Across the middle of a disk enclosure, 2,000 of which are built yearly, a wall must separate the suction side from the pressure side of three fans that raise up to 200 Pa, and close the case's section: 438.4 mm between the side walls, from the floor's top at 1.2 mm to the cover's underside at 175.35 mm. Heights count from the case's underside and sideways places from its middle, positive to the right seen from the front: the fan axes lie 56 mm high at -150, -35 and 80 mm, each with a 76.4 mm air passage. Each fan sits behind the wall in a holder, at most 0.15 kg with its fan, that must lift out upwards by hand, with a 2 mm thick lug 49 mm to either side of the axis and a 5 mm peg, 0.7 mm long, 86 mm above it; cables pass through two grommets for 30 mm holes, 135 mm high at -92 and 165 mm. The wall's front face stands 277 mm behind the case's front edge. The case has 3.2 mm rivet holes for it, 7 mm behind that face: 14, 85 and 154 mm high in each side wall, and at -140, -20 and 100 mm in the floor.

The load is small: 200 Pa over 438 x 174 mm is 15 N, and the holders weigh little. Galvanised steel of 0.8 mm is enough once its edges are folded. Flanges 14 mm wide run to the rear on all four sides. They stiffen the plate, close it against floor, walls and cover, and give the sides and floor a face for rivets.

The holders need no loose fasteners. Beside each 76.4 mm bore, two hooks 8 mm wide are cut and pressed out of the sheet. They stand 3 mm high and leave 2.2 mm for the 2 mm lugs. They open upwards, so the holder drops in and its weight keeps it there. A 6 mm hole above each bore catches the peg, which stops the holder from rising until someone frees it.

A turret punch makes bores, hooks and holes in one setting, and the brake folds the flanges.

The part in FreeCAD (millimetres):

```python
"""Fan wall."""

import math
import FreeCAD as App
import Part
from FreeCAD import Vector

WIDTH, HEIGHT = 442.4, 176.15
SHEET = 0.8
BASE_T = 1.2
WALL_OUT = WIDTH / 2 - SHEET
WALL_IN = WALL_OUT - BASE_T
ROOF = HEIGHT - SHEET
RIVET_HOLE = 3.2
FLANGE = 14
FAN_WALL_Y, FAN_WALL_RIVET_ZS = 277, (14, 85, 154)
FAN_XS = (-150, -35, 80)
FAN_Z = 56
FAN_BORE = 76.4
HOOK_X = 49
HOOK = dict(w=8, l=13, h=3)
HANDLE_PEG_D = 5
HANDLE_PEG_UP = 86
GROMMETS = [(-92, 135), (165, 135)]
GROMMET_HOLE = 30
FLOOR_RIVET_XS = (-140, -20, 100)
SIDES = (-1, 1)


def rounded_block(across, length, y, r):
    """A block from y to the rear, its two front edges along z rounded."""
    block = Part.makeBox(across, FLANGE, length, Vector(-across / 2, y, -length / 2))
    edges = [
        e for e in block.Edges
        if abs(e.CenterOfMass.y - y) < 1e-6 and abs(e.CenterOfMass.z) < 1e-6
    ]
    return block.makeFillet(r, edges)


def channel(t, across, length):
    """A web with a bent flange along both sides, run along z."""
    outer = rounded_block(across, length, 0, 2 * t)
    inner = rounded_block(across - 2 * t, length, t, t)
    return outer.cut(inner)


def bulkhead(t, y, half, top):
    """A plate across the case with a flange to the rear at each edge."""
    low, high, side = BASE_T + 2 * t, top - 2 * t, half - 2 * t
    middle = Vector(0, y, (low + high) / 2)
    plate = Part.makeBox(2 * side, t, high - low, Vector(-side, y, low))
    sides = channel(t, 2 * half, high - low - 4).translated(middle)
    floor_and_roof = (
        channel(t, top - BASE_T, 2 * (side - 2))
        .rotated(Vector(0, 0, 0), Vector(0, 1, 0), 90)
        .translated(middle)
    )
    return plate.fuse(sides).fuse(floor_and_roof).removeSplitter()


def prism(points, w):
    """A (y, z) outline extruded to width w, centred on x = 0."""
    corners = [Vector(-w / 2, y, z) for y, z in points + points[:1]]
    return Part.Face(Part.makePolygon(corners)).extrude(Vector(w, 0, 0))


def lance(t, w, l, h):
    """A hook that rises to the rear of the sheet, and the opening it leaves."""
    root, tip = -l / 2, l / 2 - h * (math.sqrt(2) - 1)
    metal = prism(
        [(-t, root), (0, root), (h, root + h), (h, tip), (h - t, tip), (h - t, root + h)], w
    )
    room = prism([(-t, root), (0, root + t), (0, -root), (-t, -root)], w)
    return metal, room


wall = bulkhead(SHEET, FAN_WALL_Y, WALL_IN, ROOF)

hook, opening = lance(SHEET, **HOOK)
for x in FAN_XS:
    for s in SIDES:
        place = Vector(x + s * HOOK_X, FAN_WALL_Y + SHEET, FAN_Z)
        wall = wall.fuse(hook.translated(place)).cut(opening.translated(place))

# fan bores, handle pegs and grommets
holes = []
for d, spots in (
    (FAN_BORE, [(x, FAN_Z) for x in FAN_XS]),
    (HANDLE_PEG_D + 1, [(x, FAN_Z + HANDLE_PEG_UP) for x in FAN_XS]),
    (GROMMET_HOLE, GROMMETS),
):
    for x, z in spots:
        holes.append(
            Part.makeCylinder(d / 2, FLANGE, Vector(x, FAN_WALL_Y - 1, z), Vector(0, 1, 0))
        )

# rivets to the case walls and floor
for z in FAN_WALL_RIVET_ZS:
    holes.append(
        Part.makeCylinder(
            RIVET_HOLE / 2, WIDTH, Vector(-WIDTH / 2, FAN_WALL_Y + 7, z), Vector(1, 0, 0)
        )
    )
for x in FLOOR_RIVET_XS:
    holes.append(
        Part.makeCylinder(RIVET_HOLE / 2, BASE_T + 2 * SHEET, Vector(x, FAN_WALL_Y + 7, 0))
    )

for hole in holes:
    wall = wall.cut(hole)

result = wall.removeSplitter()
Part.show(result)
```
